Fifteen leads and an air hose rise on the first axis of a robot arm and twist by 170° each way as it turns. Their lower end must be held still inside the hollow base. Design the support for the rubber grommet that grips them.

- The datum is a flat seat under the base's deck, 199 mm above the floor. It reaches from 79 to 117 mm off the axis and is 74 mm wide. It has two M5 threads, 102 mm off the axis and 36 mm apart.
- Screw heads under the deck reach 79 mm from the axis and stand 12 mm down.
- The grommet is 12 mm long and snaps from below into a 44 mm hole, centred on the axis and square to it.
- The upper grip is 415 mm of lead above the seat. The twist may be 350°/m at most.
- The leads need 70 mm above the floor to turn upward.
- A tug of 100 N along the axis must not bend it permanently.
- 800 a year.

At 350°/m, 170° of twist needs 486 mm of free lead. The stretch above the seat gives 415, so the grommet's upper end must hang at least 71 mm under the seat, and its lower end at most 129 to leave the leads their turn. I put the lower face of its plate at 119 mm and so its upper end at 107, which brings the twist to 170 / 0.522 = 326°/m.

The shape that reaches from the seat to the axis is a Z: a foot under the deck, a web down, and an arm inward. It is cut by laser with its holes from 4 mm S235, bent twice and zinc plated. The web's inner face stands 82 mm off the axis, clear of the screw heads.

A width of 60 mm leaves 8 mm of metal round the 44 mm hole. The 100 N tug acts 102 mm from the foot's screws. Between their 5.5 mm holes it gives 100 × 102 / (49 × 4² / 6) = 78 MPa, a third of the steel's yield.

The model, in build123d:

```python
"""Base bracket. A Z that hangs under the deck, drawn upside down: its foot lies on the seat at z = 0, z runs down from there, and x = y = 0 is the first axis. It holds the harness grommet far below the deck, so that the leads have length to twist."""

from build123d import *

CLEAR = {3: 3.4, 4: 4.5, 5: 5.5, 6: 6.6, 8: 9, 10: 11, 12: 13.5}
DECK_UNDER = 197
GRIP_Z, GRIP_T, GRIP_WIDTH = 80, 4, 60  # the bracket that grips the harness, low in the base
GRIP_FOOT, GRIP_WEB, GRIP_END, GRIP_SCREWS = -114, -84, 30, [(-102, -18), (-102, 18)]
J1_TUBE_BORE = 44


def across_z(z, x=0, y=0, way=1):
    return Plane((x, y, z), (1, 0, 0), (0, 0, way))


def spots(plane, points, lift=0):
    return [plane.location * Pos(u, v, lift) for u, v in points]


def rod(plane, d, start, end):
    return Solid.make_cylinder(d / 2, end - start, plane.offset(start))


GRIP_SEAT = Plane((0, 0, DECK_UNDER + 2), (0, -1, 0), (0, 0, -1))
BEND_R = {4: 4, 5: 6.5}
GRIP_HIGH = GRIP_SEAT.origin.Z - GRIP_Z


def bent_strip(corners, thickness, width):
    """A strip whose middle runs through the corners (x, z), with round bends; it is centred on y = 0."""
    with BuildPart() as strip:
        with BuildSketch(Plane.XZ):
            with BuildLine():
                FilletPolyline(*corners, radius=BEND_R[thickness] + thickness / 2)
            trace(line_width=thickness)
        extrude(amount=width / 2, both=True)
    return strip.part


def bolt_holes(plane, points, d, depth):
    add([rod(Plane(p), d, -depth, 0.5) for p in spots(plane, points)], mode=Mode.SUBTRACT)


t = GRIP_T
with BuildPart() as bracket:
    add(bent_strip([(GRIP_FOOT, t / 2), (GRIP_WEB, t / 2), (GRIP_WEB, GRIP_HIGH - t / 2), (GRIP_END, GRIP_HIGH - t / 2)], t, GRIP_WIDTH))
    bolt_holes(across_z(t), GRIP_SCREWS, CLEAR[5], t + 1)
    bolt_holes(across_z(GRIP_HIGH), [(0, 0)], J1_TUBE_BORE, t + 1)

result = bracket.part
```
